An air cylinder in a 36 mm square body needs its rear end closed, with the air let in there. Distances are from the body's rear face.

- The body has a 32.4 mm seat 3.4 mm deep, then an M32 × 1 thread to 9.5 mm, a 32.4 mm relief to 11 mm, then a 30 mm bore from 12 mm.
- An O-ring of 30 × 1.5 mm seals the joint.
- The piston must stop 12 mm inside. A boss on it, 15 mm across, stands 3.5 mm further back. It takes about 50 N to start moving, at 0.4 MPa.
- Inlets: G1/4 on the axis at the rear, Rp1/8 at the side.
- Working pressure is 0.5 MPa, proof 0.75 MPa.
- It is tightened to 15 N m with a face spanner: 4 mm pins, 24 mm apart.
- It may stand out 25 mm, and not beyond the square.
- 3,000 a year.

All but the side port and the spanner holes is round about one axis, so the cap is turned from 6061-T6 bar, drilled and tapped on the mill, and anodised black.

The outside is 35 mm, just inside the square, and 20 mm long, which gives the side port room beside the inlet. A 32.3 mm pilot centres the cap in the 32.4 mm seat. Behind it a 30 mm groove squeezes the O-ring by 20% and gives the thread its run-out.

A 29.6 mm skirt reaches 12 mm in and stops the piston on a flat rim 3 mm wide. Its 23 mm hollow clears the boss and lets air reach a good part of the piston at once: 415 mm² at 0.4 MPa is 166 N, against the 50 N needed. A 6 mm passage joins the hollow to both ports. The two spanner holes are plain, 4.2 mm wide and 5 mm deep, set at 45 degrees to the line of the side port.

The part in build123d (millimetres):

```python
"""Cap."""

from math import radians, tan
from build123d import *

THREAD_D = 32
LEAD_IN = 0.3  # chamfer of the skirt's end
DRILL_POINT = 140
CAP_D, CAP_L, CAP_EDGE_R = 35, 20, 1.5
CAP_BREAK = 0.15  # edge of the shoulder, which seats on the body
PILOT_D, PILOT_L = 32.3, 1.2  # centres the cap, and keeps its seal well inside the body
CAP_GROOVE_D, CAP_GROOVE_W = 30, 2.15  # seats the seal and relieves the thread
CAP_THREAD_END = 10.7
SKIRT_D, SKIRT_L = 29.6, 12  # the piston's rear stop
HOLLOW_D, HOLLOW_L = 23, 13
INLET_D = 13.16
INLET_DRILL = 11.8
INLET_SINK = 13.6
INLET_DEPTH, INLET_DRILLED = 9, 14
PASSAGE_D = 6
PORT_D = 9.728
PORT_DRILL = 8.7
PORT_SINK = 11
PORT_Z = 10
PORT_DEPTH, PORT_DRILLED = 11, 13
SPANNER_HOLE_D, SPANNER_HOLE_DEPTH = 4.2, 5  # plain, for a face spanner with 4 mm pins, not for mounting
SPANNER_HOLES_APART, SPANNER_HOLE_TURN = 24, 135


def point_length(d):
    """Height of the cone that a drill leaves."""
    return d / 2 / tan(radians(DRILL_POINT / 2))


def drilling(d, depth, thread_d=0, thread_depth=0, sink=0):
    """The room of a blind hole that goes down from z = 0; a tapped one has its thread and countersink."""
    mouth = [(d / 2, 0)]
    if thread_d:
        mouth = [(sink / 2, 0), (thread_d / 2, (thread_d - sink) / 2), (thread_d / 2, -thread_depth), (d / 2, -thread_depth)]
    with BuildPart(mode=Mode.PRIVATE) as hole:
        with BuildSketch(Plane.XZ):
            Polygon((0, 0), *mouth, (d / 2, -depth), (0, -depth - point_length(d)), align=None)
        revolve(axis=Axis.Z)
    return hole.part


inlet = drilling(INLET_DRILL, INLET_DRILLED, INLET_D, INLET_DEPTH, INLET_SINK)
side_port = drilling(PORT_DRILL, PORT_DRILLED, PORT_D, PORT_DEPTH, PORT_SINK)
spanner_hole = drilling(SPANNER_HOLE_D, SPANNER_HOLE_DEPTH)
floor, groove_end = HOLLOW_L - SKIRT_L, -PILOT_L - CAP_GROOVE_W
with BuildPart() as cap:
    with BuildSketch(Plane.XZ) as section:
        Polygon((PASSAGE_D / 2, CAP_L), (CAP_D / 2, CAP_L), (CAP_D / 2, CAP_BREAK), (CAP_D / 2 - CAP_BREAK, 0),
                (PILOT_D / 2, 0), (PILOT_D / 2, -PILOT_L), (CAP_GROOVE_D / 2, -PILOT_L),
                (CAP_GROOVE_D / 2, groove_end), (THREAD_D / 2, groove_end), (THREAD_D / 2, -CAP_THREAD_END + (THREAD_D - SKIRT_D) / 2),
                (SKIRT_D / 2, -CAP_THREAD_END), (SKIRT_D / 2, LEAD_IN - SKIRT_L), (SKIRT_D / 2 - LEAD_IN, -SKIRT_L),
                (HOLLOW_D / 2, -SKIRT_L), (HOLLOW_D / 2, floor), (PASSAGE_D / 2, floor), align=None)
        fillet(section.vertices().sort_by_distance((CAP_D / 2, CAP_L))[0], CAP_EDGE_R)
    revolve(axis=Axis.Z)
    with Locations((0, 0, CAP_L)):
        add(inlet, mode=Mode.SUBTRACT)
        with PolarLocations(SPANNER_HOLES_APART / 2, 2, SPANNER_HOLE_TURN):
            add(spanner_hole, mode=Mode.SUBTRACT)
    with Locations(Location((CAP_D / 2, 0, PORT_Z), (0, 90, 0))):
        add(side_port, mode=Mode.SUBTRACT)

result = cap.part
```
